In a gel electrophoresis cell, one pole passes from a fixed terminal to a removable core. This part joins the two. Measure from the centre of the terminal's M3 stud, forward being positive.
- The stud clamps the part down under a 7 mm washer.
- A vertical pin on the core drops in from above at +18 mm. It carries a round spring 4.3 mm across when free, which must be gripped on both sides.
- As the core is clamped and released, the pin may stand up to 3.5 mm further back or 1 mm further forward.
- The seat is a channel 11.2 mm wide with kerbs about 1.5 mm high, from -4.2 to +24.5 mm.
- Current is up to 0.4 A, in damp, salty air.
- 10,000 a year.

The part is flat, so it can be pierced and blanked in one stroke from 1.52 mm C260 brass, then gilded against the salt.

The pin's spring is 4.3 mm across, so a slot 4 mm wide squeezes it by 0.3 mm and touches both sides. The slot is 9 mm long and centred 16.75 mm from the stud. That lets the pin's centre go 3.75 mm back and 1.25 mm forward of its working place, a little more than the core needs.

A 3.2 mm hole clears the M3 stud. The outline is 28 x 11 mm, which leaves 0.2 mm of play between the kerbs, so the plate can't turn as the stud is tightened. The narrowest web is 2.4 mm, beside the hole, wider than the sheet is thick, so the punch doesn't tear it.

The part in build123d (millimetres):

```python
"""Contact plate. The origin is in the middle of its underside, 10 mm forward of the stud's centre.

TOWER_FRONT (front end of the seat), BLACK_X (stud) and LINK_X (pin) are measured from the rear of the tank's rim.
"""

from build123d import *

TOWER_FRONT = 77.5
BLACK_X = 53
LINK_X = 71
PLUG_D = 4
STUD_HOLE = 3.2
PLATE_T = 1.52
PLATE_W = 11
PLATE_L = 28
PLATE_R = 1.5
SLOT_L = 9
PLATE_X, SLOT_X = TOWER_FRONT - 0.5 - PLATE_L / 2, LINK_X - 1.25

with BuildPart() as plate:
    with BuildSketch():
        RectangleRounded(PLATE_L, PLATE_W, PLATE_R)
        with Locations((BLACK_X - PLATE_X, 0)):
            Circle(STUD_HOLE / 2, mode=Mode.SUBTRACT)
        with Locations((SLOT_X - PLATE_X, 0)):  # long, so that the core can move as the clamp closes
            SlotOverall(SLOT_L, PLUG_D, mode=Mode.SUBTRACT)
    extrude(amount=PLATE_T)

result = plate.part
```
